- Holds the idler roller at a conveyor beam's free end and sets the belt's tension and tracking.
- Datum: beam's end face, middle of its underside; x away from the beam, y outward, z up.
- Beam: 40 wide, 68 high. T-slots run along it, 8.2 wide at the mouth, 18 inside and 11 deep: one in the middle of the underside, one in each side at z 34. On its end lies a hard plate, 2 thick, 29 wide, z 10.5 to 41.5. Two guide pins, 9.96 mm thick to slide in 10 mm bores, stand 20 out of it at y 0, z 18 and 34.
- Roller: 19 mm, axis at z 58.5, sleeve 26.9 long for a 4 mm axle. The belt is 25 wide and 2 thick, and must come off with the roller.
- With the belt tight, the housing stands 1 mm off the beam.
- The next conveyor starts at x 31. The beam rides on a lift with two levels, 250 apart, and meets a conveyor at each.
- Pallets are guided at y 13.5, up to z 77.
- Belt pull: about 300 N towards the beam.
- 200 a year.

Length is scarce, so everything is packed into 27 mm. That leaves 3 mm to the next conveyor. The housing is milled from 6061 bar and continues the beam's 40 mm width.

The roller turns in a pocket 27 mm wide. Its axis lies 12.5 mm from the inner face, so the belt clears the 2 mm end wall by 1 mm. An M4 countersunk screw is the axle, threaded into the far wall; with it out, roller and belt lift away.

The upper guide pin runs in a round bore. The lower one runs in a slot 10.6 mm high, so an error in pin spacing doesn't jam it.

Two M4 jack screws, 12 mm either side of the middle, push on the hard plate. Keys reach them through side slots open at the end, but only with the lift stopped between its levels, on its brake and with the power locked off, as its travel past the next conveyor would shear a hand: at a level, the 3 mm to the next conveyor is too little for a key. A third M4 screw locks onto the lower pin. A lip on the outer side guides the pallet.

The model, in FreeCAD:

```python
"""Rear idler housing. x = 0 is its inner face, 1 mm off the beam's end when the belt is tight."""

import math
import FreeCAD as App
import Part
from FreeCAD import Vector

LEFT = Vector(-1, 0, 0)
REAR = Vector(0, 1, 0)
SIDES = (-1, 1)
CLEAR = {3: 3.4, 4: 4.5, 5: 5.5, 6: 6.6, 10: 11}
COUNTERSINK = {4: 9, 6: 13.5}
LEAD_IN = 0.5
SLOT_W, LIP = 8.2, 4.5
BEAM_Z = -25
BEAM_W = 40
BEAM_H = 68
BEAM_SLOT = [(SLOT_W / 2, LIP), (9, LIP), (9, 11)]
BEAM_SLOT_Z, BEAM_PORTS, CHANNEL_Z, CHANNEL_W = 34, (18, 34), 45, 27  # heights of the side slots, the guide pins and the roller pocket's floor; the pocket's width
SIDE_GUIDE_H = 9
ROLLER_D = 19
AXLE_D = 4
ROLLER_Z = BEAM_Z + BEAM_H - ROLLER_D / 2
IDLER_L, IDLER_WALL, IDLER_AXLE_X, IDLER_SLOT_R, IDLER_POCKET_R = 27, 2, 12.5, 2.6, 4.2  # the radii suit an end mill
IDLER_WEB_X = 11
IDLER_GROOVE = 3
IDLER_JACK_Y = 12
GUIDE_PIN_D = 10
GUIDE_PIN_L = 20
GUIDE_PIN_SLOT = 10.6
THRUST_W, THRUST_Z, THRUST_T, THRUST_PLAY = 29, (10.5, 41.5), 2, 0.5
GUIDE_PIN_DEPTH = THRUST_T + GUIDE_PIN_L + 1


def both(size):
    return (-size / 2, size / 2)


def block(xs, ys, zs):
    return Part.makeBox(xs[1] - xs[0], ys[1] - ys[0], zs[1] - zs[0], Vector(xs[0], ys[0], zs[0]))


def drill(d, depth, point, way):
    """A bore into a face that looks along `way`."""
    return Part.makeCylinder(d / 2, depth, point, way * -1)


def countersink(size, depth, point, way):
    head = COUNTERSINK[size] / 2
    return [drill(CLEAR[size], depth, point, way), Part.makeCone(head, 0, head, point, way * -1)]


def seat(d, depth, point, way):
    """A bore with a lead-in."""
    return [drill(d, depth, point, way), Part.makeCone(d / 2 + LEAD_IN, d / 2, LEAD_IN, point, way * -1)]


def outline(points):
    """A polygon in the YZ plane; a corner's third number is its radius."""
    corners = [Vector(0, p[0], p[1]) for p in points]
    bends = []
    for i, p in enumerate(points):
        corner = corners[i]
        radius = p[2] if len(p) == 3 else 0
        if not radius:
            bends.append((corner,))
            continue
        before = (corners[i - 1] - corner).normalize()
        after = (corners[(i + 1) % len(corners)] - corner).normalize()
        half = before.getAngle(after) / 2
        reach = radius / math.tan(half)
        middle = corner + (before + after).normalize() * (radius / math.sin(half) - radius)
        bends.append((corner + before * reach, middle, corner + after * reach))
    edges = []
    for bend, following in zip(bends, bends[1:] + bends[:1]):
        if len(bend) == 3:
            edges.append(Part.Arc(*bend).toShape())
        edges.append(Part.LineSegment(bend[-1], following[0]).toShape())
    return Part.Face(Part.Wire(edges))


def symmetric(half):
    return half + [(-p[0], *p[1:]) for p in reversed(half)]


def oblong(xs, ys, radius=0):
    return outline([(x, y, radius) for x, y in ((xs[0], ys[0]), (xs[1], ys[0]), (xs[1], ys[1]), (xs[0], ys[1]))])


def along_x(face, xs):
    return face.translated(Vector(xs[0], 0, 0)).extrude(Vector(xs[1] - xs[0], 0, 0))


def idler_outline():
    return outline(symmetric([(BEAM_W / 2, 0, 2), (BEAM_W / 2, BEAM_H + SIDE_GUIDE_H)]))


def idler_slot():
    return outline(symmetric([(SLOT_W / 2, -LIP), BEAM_SLOT[0], *((*corner, IDLER_SLOT_R) for corner in BEAM_SLOT[1:])]))


def idler_pocket():
    return oblong(both(CHANNEL_W), (CHANNEL_Z, BEAM_H + 2 * SIDE_GUIDE_H), IDLER_POCKET_R)


def thrust_outline(play=0):
    return oblong(both(THRUST_W + 2 * play), (THRUST_Z[0] - play, THRUST_Z[1] + play), 3)


def guide_pin_slot():
    r = GUIDE_PIN_D / 2
    low, high = [BEAM_PORTS[0] + z for z in both(GUIDE_PIN_SLOT - GUIDE_PIN_D)]
    return Part.Face(Part.Wire([
        Part.LineSegment(Vector(0, r, low), Vector(0, r, high)).toShape(),
        Part.Arc(Vector(0, r, high), Vector(0, 0, high + r), Vector(0, -r, high)).toShape(),
        Part.LineSegment(Vector(0, -r, high), Vector(0, -r, low)).toShape(),
        Part.Arc(Vector(0, -r, low), Vector(0, 0, low - r), Vector(0, r, low)).toShape(),
    ]))


housing = along_x(idler_outline(), (0, IDLER_L))

cuts = [along_x(idler_slot(), (0, IDLER_L))]
for s in SIDES:
    mouth = Vector(0, s * BEAM_W / 2, BEAM_SLOT_Z)
    side_slot = idler_slot().rotated(Vector(0, 0, 0), Vector(1, 0, 0), s * 90).translated(mouth)
    cuts.append(along_x(side_slot, (IDLER_WEB_X, IDLER_L)))
    cuts.append(block((0, IDLER_L), both(2 * IDLER_GROOVE), both(SLOT_W)).translated(mouth))
cuts.append(block((0, IDLER_L), (-BEAM_W / 2, CHANNEL_W / 2), (BEAM_H, BEAM_H + SIDE_GUIDE_H)))
cuts.append(along_x(idler_pocket(), (0, IDLER_L - IDLER_WALL)))
cuts.append(along_x(thrust_outline(THRUST_PLAY), (0, THRUST_T)))
cuts.append(along_x(guide_pin_slot(), (0, GUIDE_PIN_DEPTH)))
cuts += seat(GUIDE_PIN_D, GUIDE_PIN_DEPTH - THRUST_T, Vector(THRUST_T, 0, BEAM_PORTS[1]), LEFT)
for s in SIDES:
    cuts.append(drill(4, IDLER_WEB_X, Vector(0, s * IDLER_JACK_Y, BEAM_SLOT_Z), LEFT))
cuts.append(drill(4, BEAM_W / 2, Vector(IDLER_AXLE_X, BEAM_W / 2, BEAM_PORTS[0]), REAR))
axle = Vector(IDLER_AXLE_X, BEAM_W / 2, ROLLER_Z - BEAM_Z)
cuts += countersink(AXLE_D, BEAM_W / 2, axle, REAR)
cuts.append(drill(AXLE_D, BEAM_W, axle, REAR))  # the front wall is tapped right through, so the axle's end lies open

for tool in cuts:
    housing = housing.cut(tool)

result = housing.removeSplitter()
Part.show(result)
```
